A depth camera behind the back of a delivery robot's cap looks out and 25 degrees down, with lenses spread over 64 mm, and needs a window that passes visible and infrared light but hides the camera. The cap is a curved wall of about 203 mm radius there, leaning in by about 2 degrees toward the top, with a recess 106 mm wide, 42 mm high and 1.6 mm deep, corners of 14 mm radius and a 4 mm ledge round the opening. The outside should be flush and easy to wipe, no fastener may show, and 2,000 are needed a year.

The window has to follow the cap's curve and lean, or its edges would stand proud. I mould it to that surface in acrylic with a dark but see-through tint that is clear to infrared; the black infrared-pass grades would stop the visible light. Polished tool faces give the camera an even pane, which sheet bent over a form would not promise.

It is 1.5 mm thick, the same all over, so it bends the light evenly. With a 0.1 mm bond line it fills the recess flush.

The outline is 105.4 × 41.4 mm with 13.7 mm corners, which leaves 0.3 mm all round for tolerances. Glue on the 4 mm ledge holds it without screws, and the clear opening of 98 × 34 mm stays free of it. The gate sits on the upper edge, away from the view.

CAD program (build123d, mm):

```python
"""Head window."""

import functools
from build123d import *

CAP_LINE = ((205.6, 742), (204.7, 810), (203.3, 880), (200.8, 935), (196.5, 990))
HEAD_WINDOW = (106, 42)
HEAD_WINDOW_Z = 891
HEAD_WINDOW_T = 1.5
CUT = Mode.SUBTRACT


def polygon(points, mode=Mode.ADD):
    """A polygon in the open sketch, whichever way round its points run."""
    points = list(points)
    area = sum(a[0] * b[1] - b[0] * a[1] for a, b in zip(points, points[1:] + points[:1]))
    Polygon(*(points if area > 0 else points[::-1]), align=None, mode=mode)


@functools.cache
def skin(line, inset=0.0, side=-1, past=0.0):
    """The solid inside a line of the outer shape, less an inset, and running on past its ends; its joint lies away from that side."""
    points = [(r - inset, z) for r, z in line]
    (r0, z0), (r1, z1) = points[0], points[-1]
    with BuildPart() as part:
        with BuildSketch(Plane((0, 0, 0), x_dir=(0, -side, 0), z_dir=(-side, 0, 0))):
            with BuildLine():
                Spline(*points)
                ends = [(r1, z1 + past), (0, z1 + past), (0, z0 - past), (r0, z0 - past)]
                Polyline(*([points[-1], *ends, points[0]] if past else ends))
            make_face()
        revolve(axis=Axis.Z)
    return part.part


def prism(plane, points, radius, a, b):
    """A polygon with rounded corners, from a to b along the plane's normal."""
    with BuildPart() as part:
        with BuildSketch(plane.offset(min(a, b))) as outline:
            polygon(points)
            if radius:
                fillet(outline.vertices(), radius)
        extrude(amount=abs(b - a), dir=plane.z_dir)
    return part.part


def oblong(w, h, x=0, y=0):
    """The corners of a rectangle, in order round it."""
    return [(x - w / 2, y - h / 2), (x + w / 2, y - h / 2), (x + w / 2, y + h / 2), (x - w / 2, y + h / 2)]


def head_window_prism(grow=0.0):
    """The head window's outline, drawn through the back of the cap."""
    return prism(Plane.XZ, oblong(*[side + 2 * grow for side in HEAD_WINDOW], 0, HEAD_WINDOW_Z), 14 + grow, -180, -220)


with BuildPart() as part:
    add(head_window_prism(-0.3))
    add(skin(CAP_LINE, 0, 1), mode=Mode.INTERSECT)
    add(skin(CAP_LINE, HEAD_WINDOW_T, 1), mode=CUT)

result = part.part
```
